An oven's cabinet needs a floor that ties its two folded side walls, 457.6 mm apart inside, and closes the front below the heated chamber. From the cabinet's front, centreline and underside, it leaves clear the lower part of a 298 mm square with 38 mm corners, centred 282 mm up, between side flanges that end at ±149 mm. It takes four 5 mm shoulder screws at ±36 and ±108 mm, 125 mm up, which shift 0.5 mm as the chamber heats; M6 foot studs at ±205 mm, 25 and 545 mm back, whose load of up to 505 N each is spread by channels laid on the floor; two M4 screws from above at ±150 mm, 446 mm back; and one M4 screw 10 mm up, from a back panel 568.8 mm back, for 400 ovens a year.

The floor has to meet both walls, the front and the back panel, so I fold all four edges up from one sheet of 1.2 mm DC01 steel. It is laser-cut, spot-welded into the cabinet and powder-coated with it.

The 20 mm side lips lie against the walls and take the spot welds. The front edge rises as an apron, 133 mm high in the middle and 157 mm at its ends, so most of each rounded lower corner of the opening is cut in this one piece. Beside the apron the floor starts 3.6 mm back, clear of the walls' front bends.

The shoulder screws get 7 mm holes. That leaves 1 mm all round: half for the chamber's growth, the rest for scatter between welded sheets.

A 1.2 mm sheet holds only 1.2 / 0.7 = 1.7 turns of M4 thread, so the three M4 screws go into clinch nuts in 5.4 mm holes. The foot studs only pass through, in 6.6 mm holes, to the channels.

The part in CadQuery (millimetres):

```python
"""Base. A tray; its front flange is the apron under the opening."""

import cadquery as cq

WIDTH, DEPTH = 460, 570
BASE_Z = 18
SHEET, SEAM, LIP = 1.2, 0.2, 20
RELIEF = 3 * SHEET
HALF = WIDTH / 2
BACK_Y = DEPTH - SHEET
AXIS_Z, OPENING = 300, 149  # the chamber's axis, half the opening in the front
APRON_Z = 175
FEET = [(x, y) for y in (25, DEPTH - 25) for x in (25 - HALF, HALF - 25)]
CLEAR_M6 = 6.6
CLINCH_M4 = 5.4
RIM_SCREW_AT, RIM_SCREW_ROW = 157, [72 * (i - 1.5) for i in range(4)]
RIM_HOLE = 7  # under a wave washer; takes up the hot chamber's growth and the scatter of the four welded panels
BORE, BORE_R, RIM_Y = 286, 32, -10
CHAMBER_L = 440
END_T = 6
END_Y = RIM_Y + CHAMBER_L + END_T
LEG_SCREW_XS = (-150, 150)
LEG_SCREWS = [(x, END_Y + LIP / 2) for x in LEG_SCREW_XS]


def block(low, high, bends, radius):
    """Box between two opposite corners, rounded along the bends."""
    size = [b - a for a, b in zip(low, high)]
    return cq.Workplane("XY").box(*size, centered=False).translate(low).edges(bends).fillet(radius)


def folded(outside, inside, bends, t=SHEET):
    """Bent sheet: what is left between an outer and an inner block."""
    return block(*outside, bends, 2 * t).cut(block(*inside, bends, t))


def holes(plane, origin, places, d, reach=2 * SHEET):
    return cq.Workplane(plane, origin=origin).pushPoints(places).circle(d / 2).extrude(reach, both=True)


inner = HALF - SHEET
side = OPENING - SEAM
back = inner - LIP

floor = folded(
    ((-inner, RELIEF, 0), (inner, BACK_Y - RELIEF, LIP)),
    ((SHEET - inner, RELIEF, SHEET), (inner - SHEET, BACK_Y - RELIEF, LIP)),
    "|Y and <Z",
)
front_flange = folded(
    ((-side, 0, 0), (side, LIP, APRON_Z - BASE_Z)),
    ((-side, SHEET, SHEET), (side, LIP, APRON_Z - BASE_Z)),
    "|X and <Y and <Z",
)
back_flange = folded(
    ((-back, BACK_Y - LIP, 0), (back, BACK_Y, LIP)),
    ((-back, BACK_Y - LIP, SHEET), (back, BACK_Y - SHEET, LIP)),
    "|X and >Y and <Z",
)

apron = (0, 0, AXIS_Z - BASE_Z)
opening = (
    cq.Workplane("XZ", origin=apron)
    .rect(2 * OPENING, 2 * OPENING)
    .extrude(-SHEET)
    .edges("|Y")
    .fillet(BORE_R + OPENING - BORE / 2)
)

result = (
    floor.union(front_flange)
    .union(back_flange)
    .cut(opening)
    .cut(holes("XZ", apron, [(x, -RIM_SCREW_AT) for x in RIM_SCREW_ROW], RIM_HOLE))
    .cut(holes("XZ", (0, BACK_Y, 0), [(0, LIP / 2)], CLINCH_M4))
    .cut(holes("XY", (0, 0, 0), FEET, CLEAR_M6))
    .cut(holes("XY", (0, 0, 0), LEG_SCREWS, CLINCH_M4))
)
```
